- Closes the opening in a cleaning robot's right side through which two batteries are changed. The batteries don't bear on it.
- Datum: the drive axle's middle, at the floor; sizes run forward and up.
- Opening in the curved plastic side wall: 411 to 595 mm forward, up to 610 mm high, open at the wall's lower edge at 355. The wall is in two pieces, with an open seam between them from 456 to 460 forward; above the opening it runs up under the band.
- A raised trim band, 3.5 mm thick, comes down over the wall and ends at 625.5 mm. Its front edge leans back 19 degrees and would meet 355 mm at 745 forward. The door must carry the band on to the lower edge. Behind it, another trim begins at 360.5 forward.
- Four M5 threads in the wall: 387 and 625 forward, 400 and 585 high.
- It carries a distance sensor (M18) at 580 forward, 391 high, and a marker lamp (M12) at about 563 forward, 461 high.
- Spray; public view. 150 a year.

The door has to look like the band and lie on a curved wall, so it takes the wall's curve and the band's 3.5 mm. Vacuum-formed ABS gives both from one simple tool; the sheet is then trimmed, its leaning edge milled, and painted.

It runs from 355 to 624 mm high and from 362 mm forward to the band's leaning front line. It laps the opening by 14 mm at the top and 48 or more at the sides, which keeps direct spray out. Water that runs down the band reaches the gap above the door, and the wall's 4 mm seam, left open there, would lead it inside. The wall's designer is therefore asked to fill that seam flush with sealant from the opening to 5 mm behind the band, about 21 mm. The door lies over it unchanged. The few drops that then creep behind the top edge run down beside the batteries, which are sealed to IP65. About 1.5 mm is left to both trims.

Formed parts vary, so the four screw holes are 8.5 mm for M5. The door can shift 1.75 mm each way until its gaps are even, and wide washers cover the holes. The sensor's hole is 18.5 mm and the lamp's 12.5. Both come off with the door, so their leads need plugs.

The part in build123d (millimetres):

```python
"""Battery door. Carries the band on down to the sill, with its lamp and sensor, which unplug.
The origin is on the floor under the drive axle; the robot's nose points to -y, so sizes forward are negative here."""

import math
from functools import cache
from build123d import *

SIDES = (1, -1)  # the robot's left, then its right
FLOAT_CLEAR = {5: 8.5, 6: 9, 8: 10}  # holes in which a cover finds its place, under a wide washer
PLAN = [(0, -974), (166, -964), (337, -903), (406, -800), (411, -585), (419, -250), (412, -50), (402, 140), (383, 320), (187, 338), (0, 338)]
PLAN_HALF, WAIST = 416, -250
BODY_ROWS = [(100, 428, -960, 352), (250, 422, -967, 345), (400, 416, -974, 338), (550, 409, -954, 332), (670, 403, -925, 340), (735, 400, -908, 335), (810, 398, -880, 425),
             (920, 392, -828, 378), (1015, 352, -765, 290), (1088, 272, -712, 130), (1122, 160, -630, -60), (1129, 40, -350, -200), (1129, -80, -70, -340)]
BOND = 0.12
SILL_Z = 355
BAND_Y = -745
BAND_WIDE = 275
BAND_LEAN = 19
BAND_WALL = 3.5
DOOR_TOP = 624
DOOR_REAR = -362
DOOR_SCREW_Y, DOOR_SCREW_Z = (-625, -387), (400, 585)
LED_HOLE = 12.5
SIDE_LAMP_Z = (860, 660, 461)
SIDE_LAMP_DROOP = 10
SONAR_Z = 391
SONAR_HOLE = 18.5
FLANK_SONAR_Y = (-580, -260, 70)


def outline(corners, plane=Plane.XY):
    """A closed sketch through (u, v) or (u, v, corner radius)."""
    with BuildSketch() as sketch:
        Polygon(*[c[:2] for c in corners], align=None)
        for u, v, radius in (c for c in corners if len(c) == 3):
            fillet(sketch.vertices().sort_by_distance((u, v, 0))[0], radius)
    face = sketch.face()
    return plane * (face if face.normal_at().Z > 0 else -face)


WIDE = (-1300, 1300)
HALF_LAP = [(x / PLAN_HALF, min(y - WAIST, 0) / (WAIST - PLAN[0][1]), max(y - WAIST, 0) / (PLAN[-1][1] - WAIST)) for x, y in PLAN]
LAP = HALF_LAP + [(-x, fore, aft) for x, fore, aft in HALF_LAP[-2:0:-1]]


def spline(points, u):
    """A point of the uniform cubic B-spline over these control points."""
    i = min(max(math.floor(u), 0), len(points) - 4)
    t = u - i
    weights = ((1 - t) ** 3, 3 * t**3 - 6 * t * t + 4, -3 * t**3 + 3 * t * t + 3 * t + 1, t**3)
    return [sum(w * c for w, c in zip(weights, column)) / 6 for column in zip(*points[i:i + 4])]


def lofted(rows):
    """The surface over these rows: s rises through the rows, t runs round the plan from the nose."""
    def surface(s, t):
        z, half, nose, tail = spline(rows, s)
        x, fore, aft = spline([LAP[-1], *LAP, *LAP[:2]], t % len(LAP))
        return Vector(half * x, WAIST + (WAIST - nose) * fore + (tail - WAIST) * aft, z)
    surface.top = len(rows) - 3
    return surface


BODY = lofted(BODY_ROWS)


def normal(surface, s, t, step=0.002):
    return (surface(s, t + step) - surface(s, t - step)).cross(surface(s + step, t) - surface(s - step, t)).normalized()


def net(surface, out, rise, run):
    """Points that stand out from a surface, four by four to a patch; rise and run are (from, to, patches)."""
    ss, ts = ([a + (b - a) * k / (3 * n) for k in range(3 * n + 1)] for a, b, n in (rise, run))
    return [[surface(s, t) + normal(surface, s, t) * out for t in ts] for s in ss]


def poles(line):
    """The Bezier poles of each cubic span through a line of points."""
    return [[a, (b * 18 - a * 5 - c * 9 + d * 2) / 6, (c * 18 - d * 5 - b * 9 + a * 2) / 6, d] for a, b, c, d in (line[k:k + 4] for k in range(0, len(line) - 1, 3))]


def patches(points):
    spans = zip(*(poles(row) for row in points))
    return [Face.make_bezier_surface(list(patch)) for span in spans for patch in zip(*(poles(column) for column in zip(*span)))]


@cache
def skin(surface, out=0):
    """The whole body as one solid, grown or shrunk by out."""
    points = net(surface, out, (0, surface.top, surface.top), (0, len(LAP), len(LAP)))
    for end in (0, -1):
        points[end] = [Vector(p.X, p.Y, points[end][0].Z) for p in points[end]]
    ends = [Face(Wire([Edge.make_bezier(*span) for span in poles(points[end])])) for end in (0, -1)]
    return Solid(Shell(patches(points) + ends))


def solve(error, low, high):
    """Where a rising function passes zero."""
    for _ in range(30):
        middle = (low + high) / 2
        low, high = (middle, high) if error(middle) < 0 else (low, middle)
    return low


def seat(surface, wall, u, z, out=0):
    """A place on the "nose" or "tail" at x = u, or on the "left" or "right" at y = u; its z points out and its y up."""
    s = solve(lambda s: surface(s, 0).Z - z, 0, surface.top)
    t = {"nose": lambda: solve(lambda t: surface(s, t).X - u, -4, 4), "tail": lambda: solve(lambda t: u - surface(s, t).X, 6, 14),
         "left": lambda: solve(lambda t: surface(s, t).Y - u, 1, 9), "right": lambda: solve(lambda t: u - surface(s, t).Y, 11, 19)}[wall]()
    way = normal(surface, s, t)
    return Location(Plane(surface(s, t) + way * out, x_dir=Vector(0, 0, 1).cross(way), z_dir=way))


BAND_OUT = BOND + BAND_WALL
WALLS = ("left", "right")


def band_middle(z):
    return BAND_Y + (z - SILL_Z) * math.tan(math.radians(BAND_LEAN)) + BAND_WIDE / 2 / math.cos(math.radians(BAND_LEAN))


BAND_SONARS = [seat(BODY, wall, FLANK_SONAR_Y[0], SONAR_Z, BAND_OUT) for wall in WALLS]
SIDE_LAMPS = [seat(BODY, wall, band_middle(z), z, BAND_OUT) * Rot(0, 0, -side * SIDE_LAMP_DROOP) for z in SIDE_LAMP_Z for wall, side in zip(WALLS, SIDES)]
DOOR_NUTS = [seat(BODY, "right", y, z) for y in DOOR_SCREW_Y for z in DOOR_SCREW_Z]
DOOR_SONAR, DOOR_LAMP = BAND_SONARS[1], SIDE_LAMPS[5]


def pierce(spots, diameter):
    """Holes square to a cover, for the piece that is being built."""
    with Locations(*spots):
        Cylinder(diameter / 2, 36, mode=Mode.SUBTRACT)


DOOR = [(BAND_Y + (DOOR_TOP - SILL_Z) * math.tan(math.radians(BAND_LEAN)), DOOR_TOP), (BAND_Y, SILL_Z), (DOOR_REAR, SILL_Z), (DOOR_REAR, DOOR_TOP)]

with BuildPart() as door:
    extrude(outline(DOOR, Plane.YZ), WIDE[0])
    add(skin(BODY, BAND_OUT), mode=Mode.INTERSECT)
    add(skin(BODY, BOND), mode=Mode.SUBTRACT)
    pierce([DOOR_SONAR], SONAR_HOLE)
    pierce([DOOR_LAMP], LED_HOLE)
    pierce(DOOR_NUTS, FLOAT_CLEAR[5])

result = door.part
```
